- Upper shell of a quadcopter's arm, which holds the motor and rotor shaft and takes the arm's wires.
- Datum: rotor axis; x outward along the arm, z up from the plane where the lower shell meets it (mm).
- Motor: 8 across, 16 long, shaft down, front face at z −7.8, axis at x −10.38. The mesh depends on that distance.
- Shaft: two bushes, 4 outside, 3 long, lower faces at z −4.5 and 9.5. An 18.4 mm gear turns below z −8.
- Fuselage: a flat hood at z 4.4 with two tapered spigots, 3.7 across and 1 high, at (−76.8, 3.9) and (−69.8, −3.9). Wires rise between them. A 2 mm screw runs down through each spigot into the lower shell, and holds the arm.
- Lower shell: meets the pod at z −7.4. Two 4.6 bosses bear on the roof from below, at z 3.3 under the spigots; three 1.7 screws come up at (−52, ±3.9) and (−21, 0); a ledge at z −14.3 takes a hook.
- Wall guard, from outside: two 2.5 pegs at y ±6, z 2.9; a claw between them; a screw at z 1.55.
- Light board: 15 × 5.6, centred at x −37.
- Loads: 0.52 N lift, 5.7 mN m; knocks of 60 N on the foot below.
- 100,000 a year.

The gear mesh decides this piece. Motor sleeve and both bush seats are in one ABS injection moulding, so the tool sets the 10.38 mm between them, not the assembly.

The sleeve is 8.44 mm wide at its mouth, with crush ribs that grip the can at 7.92 mm. On the gear's side it runs down to 0.4 mm short of the motor's face, close to the tooth force. The bushes sit between crush ribs at 3.92 mm. A rib ties the sleeve to the bearing tube.

The pod's top is open through eight windows, and three slits air the motor. Grooves and combs keep the wires off the seam.

At the root the roof takes the hood's spigots in two tapered holes, with a notch for the wires. The end is cut at an angle along the fuselage, which makes the piece handed. The guard's holes face outward and need one slide. A hook below the pod and three screw bosses hold the lower shell.

The part in build123d (millimetres):

```python
"""Arm top A."""

import functools
import math
from build123d import *

WALL = 1.1
DRAFT, CORE_DRAFT = 0.6, 0.9
SLOPE = math.tan(math.radians(DRAFT))
PILOT = 1.4
BOSS = 3.6
ROTOR_PITCH = 142.5
ARM_ANGLE = 42
ARM_END_X = 14.3
HOOD_T = 1.6
ROOT_SCREW_X, ROOT_SCREW_PITCH = 16.8, 10.4  # two screws, one behind the other, draw each arm up into its socket
ROOT_BOSS = 4.6
SPIGOT_D = 3.7
SPIGOT_PLAY = 0.03
SPIGOT_TAPER = 5
LEAD_EXIT, LEAD_EXIT_D = 1, 3.4  # the leads rise through arm and hood so far inboard of the screws
ARM_ROWS = [(-86, 8.9, 4.4, 7.4), (-6, 5.9, 4.4, 4.5)]  # x, half width, height over and under the seam
ARM_R, ARM_LEAN = 3.2, 9  # corner radius; lean of the flanks
ARM_FLARE = [(-18, -0.06), (-15, 0.2), (-12, 0.5), (-10.2, 0.95), (-8.4, 1.9), (-6.5, 1.9)]  # the blend into the pod: x, proud of the arm
POD_R, POD_FOOT_R, POD_SHOULDER_R, RING_R = 11.6, 10.8, 11.1, 9.6
POD_BOTTOM, POD_SEAM, POD_SHOULDER, RING_TOP, BOSS_TOP = -11.5, -7.4, 6.6, 11, 12.4
LOBE_R, LOBE_TOP, LOBE_FLARE = 5.15, 10.3, 18
SPOKES, WINDOW_R, EDGE_R = 8, (4.6, 7.6), 0.4  # the windows' rims and the lobe's top are rounded
SLIT_W, SLIT_Z, SLIT_ANGLES = 0.8, 4.6, (104, 180, 256)  # in the lobe
POD_ROOM_R, POD_STEP, CEILING = 9.8, 5.65, 9.3
SPLIT_X = (-9.3, -8.9)  # where the lower shell meets the pod under the lobe, at the arm's seam and at the pod's
HOOK_X, HOOK_HALF, HOOK_Z, HOOK_BITE, HOOK_NOSE = (9.55, 10.6), 1.9, -14.5, 0.5, 1.6  # snaps the lower shell to the pod
ARM_SCREWS, ARM_SEAT = [(-52, 3.9), (-52, -3.9), (-21, 0)], -2.3
ROOT_X = (ROOT_SCREW_X - ROTOR_PITCH / 2) / math.cos(math.radians(ARM_ANGLE))
ARM_TOP = ARM_ROWS[0][2]
LIGHT_X = -37
LIGHT_SEAT = -3.9
LIGHT_FLANGE = 1.1
LIGHT_PINS = 5.2
LIGHT_BOARD = (15, 5.6, 0.8)
LIGHT_HOLE = 1.3
LIGHT_BOARD_Z = LIGHT_SEAT + LIGHT_FLANGE
LEAD_ANGLE = 60
LEAD_SLIT = 1.1
LEAD_WAY = (4.4, 1.2)  # y and z of the groove that takes a lead past the motor, above the seam
COMBS = [(-26.5, (-2.9, 2.9), 1), (-60, (0,), 3.2)]  # ribs that hold the leads off the seam: x, their notches, a notch's width
MODULE = 0.3
PINION_TEETH = 9
GEAR_TEETH = 60
MESH_PLAY = 0.03  # added to the centre distance
MOTOR_X = -MODULE * (PINION_TEETH + GEAR_TEETH) / 2 - MESH_PLAY
MOTOR_D = 8
MOTOR_L = 16
MOTOR_FACE = -7.8
MOTOR_BORE = 8.44
CRADLE_RIB = 25
SLEEVE_RIB = 140
RIB_GRIP, RIB_D, BUSH_SEAT_D = 0.08, 0.8, 4.06  # on the crush ribs of the motor's and the bushes' seats
BUSH, BUSH_ZS, BEARING_TUBE_D = (2, 4, 3), (-4.5, 9.5), 6.4
MOUNT_R = (11.7, 16.6)
MOUNT_Z = (0, 4.8)
TONGUE_HALF = 2.9
TONGUE_T = 1
TONGUE_Z = MOUNT_Z[1] - TONGUE_T
PEG_D, PEG_Y, PEG_Z, PEG_TIP = 2.5, 6, 2.9, 6.6
CLAW_Y, CLAW_X, CLAW_BITE, CLAW_ROOF = 1.85, (8, 9, 11), 0.4, 5.6  # its neck; tip, catching edge and end of its notches; the window's roof
GUARD_SCREW_Z, GUARD_RIB = 1.55, (7.8, 1.7)


def pin(d, z0, z1, at=(0, 0), draft=DRAFT):
    """A round pin or hole, d across at z0, that narrows by its draft toward z1."""
    plane = Plane((*at, z0), x_dir=(1, 0, 0), z_dir=(0, 0, z1 - z0))
    if not draft:
        return Solid.make_cylinder(d / 2, abs(z1 - z0), plane)
    return Solid.make_cone(d / 2, d / 2 - abs(z1 - z0) * math.tan(math.radians(draft)), abs(z1 - z0), plane)


def rib(xs, ys, z0, z1, draft=DRAFT, r=0):
    """A block, xs by ys at z0, that narrows by its draft toward z1."""
    with BuildPart() as block:
        with BuildSketch(Plane.XY.offset(z0)):
            with Locations((sum(xs) / 2, sum(ys) / 2)):
                Rectangle(abs(xs[1] - xs[0]), abs(ys[1] - ys[0]))
            if r:
                fillet(vertices(), r)
        extrude(amount=z1 - z0, taper=draft)
    return block.part


def slab(plane, points, half):
    """A polygon on a plane, drawn out to both sides."""
    with BuildPart() as block:
        with BuildSketch(plane):
            with BuildLine():
                Polyline(*points, close=True)
            make_face()
        extrude(amount=half, both=True)
    return block.part


@functools.cache
def beam(side, inset=0.0, past=0.0):
    """The arm above (1) or below (-1) its seam, so far inside its skin, and reaching so far past the seam."""
    wires = []
    for x, half, high, low in ARM_ROWS:
        top, lean = (high if side > 0 else low) - inset, math.tan(math.radians(ARM_LEAN))
        flank = [(half - inset, -past), (half - inset, 0)] if past else [(half - inset, 0)]
        flank = [(y + SLOPE * -z, z) for y, z in flank] + [(half - inset - top * lean, top)]
        with BuildSketch(Plane.YZ.offset(x)) as section:
            Polygon(*[(side * y, side * z) for y, z in flank + [(-y, z) for y, z in flank[::-1]]], align=None)
            fillet([v for v in vertices() if side * v.Y > top - 0.01], ARM_R - inset)
        wires.append(section.sketch.face().outer_wire())
    return Solid.make_loft(wires, ruled=True)


def swelling(side, stations):
    """A blend on one side of the arm's seam, through sections on the given planes that stand so far proud of the arm."""
    cuts = [(beam(side, -proud) & Face.make_rect(60, 60, plane)).face().outer_wire() for plane, proud in stations]
    return Solid.make_loft(cuts)


@functools.cache
def flare(side):
    return swelling(side, [(Plane.YZ.offset(x), proud) for x, proud in ARM_FLARE])


def lobe(z0, z1, r=LOBE_R):
    """The bulge round the motor, which flares into the pod."""
    flare = math.radians(LOBE_FLARE)
    touch = (MOTOR_X - r * math.sin(flare), r * math.cos(flare))
    end = (-5.8, touch[1] + (-5.8 - touch[0]) * math.tan(flare))
    with BuildPart() as bulge:
        with BuildSketch(Plane.XY.offset(z0)):
            with BuildLine():
                ThreePointArc(touch, (MOTOR_X - r, 0), (touch[0], -touch[1]))
                Polyline(touch, end, (end[0], -end[1]), (touch[0], -touch[1]))
            make_face()
        extrude(amount=abs(z1 - z0), dir=(0, 0, z1 - z0), taper=DRAFT)
    return bulge.part


@functools.cache
def pod():
    """The barrel round the gear, with its stepped ring and dished top."""
    with BuildPart() as barrel:
        with BuildSketch(Plane.XZ):
            with BuildLine():
                Polyline((0, BOSS_TOP), (0, POD_BOTTOM), (POD_FOOT_R - 0.6, POD_BOTTOM), (POD_FOOT_R - 0.1, POD_BOTTOM + 0.5), (POD_FOOT_R, POD_SEAM))
                ThreePointArc((POD_FOOT_R, POD_SEAM), (POD_R - 0.25, POD_SEAM / 2), (POD_R, 0))
                ThreePointArc((POD_R, 0), (POD_R - 0.15, 2.9), (POD_SHOULDER_R, POD_SHOULDER - 0.8))
                RadiusArc((POD_SHOULDER_R, POD_SHOULDER - 0.8), (POD_SHOULDER_R - 0.9, POD_SHOULDER), -0.95)
                Polyline((POD_SHOULDER_R - 0.9, POD_SHOULDER), (RING_R, POD_SHOULDER), (RING_R - 0.1, RING_TOP), (RING_R - 1, RING_TOP),
                         (RING_R - 1.1, LOBE_TOP + 0.1), (4.2, RING_TOP), (3.1, RING_TOP + 0.5), (2.9, BOSS_TOP), (0, BOSS_TOP))
            make_face()
        revolve(axis=Axis.Z)
    return barrel.part.rotate(Axis.Z, 180)


def root_screws(hand):
    """In the arm's frame; they stand in a line along the fuselage."""
    return [tuple(Vector(ROOT_X, 0) + Vector(0, side * ROOT_SCREW_PITCH / 2).rotate(Axis.Z, hand * ARM_ANGLE))[:2] for side in (1, -1)]


def lead_exit(hand):
    """A notch through the roofs of arm and hood, open at the arm's cut end, in the arm's frame."""
    r = LEAD_EXIT_D / 2
    return Pos(ROOT_X - LEAD_EXIT, 0, 0) * Rot(0, 0, hand * ARM_ANGLE) * rib((-6, r), (-r, r), ARM_TOP + HOOD_T + 0.3, ARM_TOP - WALL - 0.5, 2.6, r - 0.2)


def pod_side(less=0.0):
    """What belongs to the arm's top: all above its seam, and the pod's barrel down to the lower shell."""
    return slab(Plane.XZ, [(-100, -less), (SPLIT_X[0] - less, -less), (SPLIT_X[1] - less, POD_SEAM - less), (40, POD_SEAM - less), (40, 40), (-100, 40)], 40)


def arm_end(hand):
    """Cuts the root off along the fuselage."""
    reach = ARM_END_X - ROTOR_PITCH / 2
    return slab(Plane.XZ, [(reach, 0), (reach + 0.5, 10), (reach - 30, 10), (reach - 30, -10), (reach + 0.5, -10)], 90).rotate(Axis.Z, hand * ARM_ANGLE)


def about_motor(shape, angle):
    return Pos(MOTOR_X, 0, 0) * Rot(0, 0, angle) * shape


def lobe_slits():
    return [about_motor(rib((3.5, 8), (-SLIT_W / 2 - 0.05, SLIT_W / 2 + 0.05), LOBE_TOP + 0.2, SLIT_Z), angle) for angle in SLIT_ANGLES]


def across_pod(d, y, z, x0, x1):
    return Solid.make_cylinder(d / 2, x1 - x0, Plane((x0, y, z), x_dir=(0, 0, 1), z_dir=(1, 0, 0)))


def guard_holes(out=14):
    """Two peg holes, the screw's pilot, and the claw's window with a ramp at each side of its sill."""
    sill, half, crest = TONGUE_Z - 0.05, TONGUE_HALF + 0.15, TONGUE_Z + CLAW_BITE
    ramp = slab(Plane.XZ, [(6, sill), (CLAW_X[2] - 0.2, sill), (CLAW_X[1] + 0.7, crest), (6, crest)], (half - CLAW_Y - 0.1) / 2)
    window = rib((GUARD_RIB[0] - 0.5, out), (-half, half), sill, CLAW_ROOF, 0) - [Pos(0, side * (half + CLAW_Y + 0.1) / 2, 0) * ramp for side in (1, -1)]
    return [window, across_pod(PILOT, 0, GUARD_SCREW_Z, GUARD_RIB[0] - 0.5, out), *(across_pod(PEG_D + 0.15, side * PEG_Y, PEG_Z, PEG_TIP - 0.5, out) for side in (1, -1))]


def motor_rib(angle, z0, z1):
    """A crush rib along the motor's can, which enters over its tapered end at z1."""
    at, way = ((MOTOR_D - RIB_GRIP) / 2 + RIB_D / 2, 0), math.copysign(0.6, z1 - z0)
    return about_motor(pin(RIB_D, z0, z1 - way, at, 0) + pin(RIB_D, z1 - way, z1, at, 20), angle)


def lead_slit(side, more=0.0):
    half = LEAD_SLIT / 2 + 0.1 + more
    return about_motor(rib((3, 5.5 + more), (-half, half), -0.1, CEILING), side * LEAD_ANGLE)


@functools.cache
def arm_top_blank():
    ceiling, tube_end = ARM_TOP - WALL, BUSH_ZS[0] + 0.1
    with BuildPart() as top:
        bulge = lobe(0, LOBE_TOP)
        add(bulge.fillet(EDGE_R, bulge.edges().group_by(Axis.Z)[-1]))
        add(pod() & pod_side())
        add([beam(1), flare(1), flare(-1) & pod_side()])
        add(pin(2 * MOUNT_R[0] + 0.06, 0, MOUNT_Z[1] - 0.1) & rib((6.8, 14), (-14, 14), 0, 6))  # the guard is clamped against this seat
        add((beam(1, WALL, 1) & rib((-100, MOTOR_X - 3.2), (-20, 20), -2, 10)) - pin(2 * LOBE_R, CEILING, -2, (MOTOR_X, 0)), mode=Mode.SUBTRACT)
        with BuildPart(mode=Mode.PRIVATE) as room:
            add(pin(2 * POD_ROOM_R, POD_SEAM, POD_STEP, draft=CORE_DRAFT))
            add(pin(2 * (RING_R - 1.05), POD_STEP, CEILING, draft=CORE_DRAFT))
            add(rib((MOTOR_X - 2, -6), (-5, 5), POD_SEAM - 1, 0))
            sleeve = pin(2 * LOBE_R + 0.4, CEILING, POD_SEAM, (MOTOR_X, 0))  # its side toward the gear runs down to the motor's face, and sets the mesh
            add(sleeve - rib((MOTOR_X - 8, MOTOR_X + 3.2), (-8, 8), POD_SEAM - 1, 0), mode=Mode.SUBTRACT)
            add(pin(BEARING_TUBE_D, CEILING, tube_end), mode=Mode.SUBTRACT)
            add(rib((MOTOR_X, 0), (-0.6, 0.6), CEILING, tube_end + 0.5), mode=Mode.SUBTRACT)  # ties the sleeve to the bearing tube
            add(rib((GUARD_RIB[0], 13), (-GUARD_RIB[1], GUARD_RIB[1]), CEILING, 0), mode=Mode.SUBTRACT)  # takes the guard's screw
            add(rib((HOOK_X[0] - 0.15, 13), (-HOOK_HALF - 0.15, HOOK_HALF + 0.15), POD_STEP, POD_SEAM), mode=Mode.SUBTRACT)  # roots the hook
        add(room.part, mode=Mode.SUBTRACT)
        add(pin(MOTOR_BORE, POD_SEAM, CEILING, (MOTOR_X, 0)), mode=Mode.SUBTRACT)  # takes the 816 motor
        way_y, way_z = LEAD_WAY
        for side in (1, -1):  # ways for its leads, ribs that grip it and pips that stop it
            add(lead_slit(side), mode=Mode.SUBTRACT)
            add(rib((MOTOR_X - 5.5, MOTOR_X + 2.2), (side * (way_y - 0.9), side * (way_y + 0.45)), -0.1, way_z + 1), mode=Mode.SUBTRACT)
            add([motor_rib(side * CRADLE_RIB, CEILING, POD_SEAM), motor_rib(side * SLEEVE_RIB, CEILING, 0)])
            add(about_motor(pin(1.4, CEILING, MOTOR_FACE + MOTOR_L, (2.6, 0)), side * SLEEVE_RIB))
        add(lobe_slits(), mode=Mode.SUBTRACT)
        add(pin(3.2, tube_end, BUSH_ZS[1]), mode=Mode.SUBTRACT)
        for z0, z1 in ((tube_end, BUSH_ZS[0] + BUSH[2]), (BUSH_ZS[1], BOSS_TOP)):
            with BuildSketch(Plane.XY.offset(z0)):
                Circle(BUSH_SEAT_D / 2)
                with PolarLocations((BUSH[1] - RIB_GRIP + RIB_D) / 2, 6, 30):
                    Circle(RIB_D / 2, mode=Mode.SUBTRACT)
            extrude(amount=z1 - z0, mode=Mode.SUBTRACT)
        add([pin(BUSH[1] + 0.3, tube_end, tube_end + 0.4, draft=30), pin(BUSH[1] + 0.3, BOSS_TOP, BOSS_TOP - 0.4, draft=30)], mode=Mode.SUBTRACT)
        with BuildSketch(Plane.XY.offset(CEILING)):  # windows between the spokes
            with BuildSketch(mode=Mode.PRIVATE) as window:
                spread = math.tan(math.pi / SPOKES)
                Polygon(*[(r, side * (r * spread - 0.85)) for r, side in zip(WINDOW_R + WINDOW_R[::-1], (-1, -1, 1, 1))], align=None)
                fillet(vertices(), 0.8)
            with PolarLocations(0, SPOKES):
                add(window.sketch)
        extrude(amount=3, taper=-2, mode=Mode.SUBTRACT)
        fillet([e for e in edges(Select.LAST) if e.bounding_box().min.Z > LOBE_TOP and WINDOW_R[0] - 0.3 < math.hypot(e.center().X, e.center().Y) < WINDOW_R[1] + 0.3], EDGE_R)
        add(guard_holes(), mode=Mode.SUBTRACT)
        root, face, barb = HOOK_X[0] + 0.1, HOOK_X[1] - 0.1, HOOK_X[1] + HOOK_BITE
        add(rib(HOOK_X, (-HOOK_HALF, HOOK_HALF), POD_SEAM, HOOK_Z))
        add(slab(Plane.XZ, [(root, HOOK_Z), (barb, HOOK_Z), (barb, HOOK_Z - 0.4), (face - 0.2, HOOK_Z - HOOK_NOSE), (root, HOOK_Z - HOOK_NOSE)], HOOK_HALF - 0.1))
        for at in ARM_SCREWS:
            add(pin(BOSS, ceiling + 0.3, ARM_SEAT + WALL, at))
            add(pin(PILOT, ARM_SEAT + WALL, ceiling, at), mode=Mode.SUBTRACT)
        for x, ys, width in COMBS:
            notches = [rib((x - 2, x + 2), (y - width / 2, y + width / 2), 0, ceiling + 1) for y in ys]
            add((rib((x - 0.5, x + 0.5), (-10, 10), ARM_TOP, 0.3) & beam(1, WALL / 2)) - notches)
        for x in (LIGHT_X - LIGHT_PINS, LIGHT_X + LIGHT_PINS):  # posts that locate and press the light board
            add(pin(2.2, ceiling + 0.3, LIGHT_BOARD_Z + LIGHT_BOARD[2], (x, 0)))
            add(pin(LIGHT_HOLE - 0.3, 0, LIGHT_BOARD_Z - 0.3, (x, 0), 0))
    return top.part


hand = 1

with BuildPart() as top:
    add(arm_top_blank())
    add([arm_end(hand), lead_exit(hand)], mode=Mode.SUBTRACT)
    for at in root_screws(hand):
        add(pin(ROOT_BOSS + 0.2, ARM_TOP - WALL - 2, ARM_TOP - WALL, at), mode=Mode.SUBTRACT)
        add(pin(SPIGOT_D + 2 * SPIGOT_PLAY, ARM_TOP + 0.1, ARM_TOP - WALL - 0.1, at, SPIGOT_TAPER), mode=Mode.SUBTRACT)

result = top.part
```
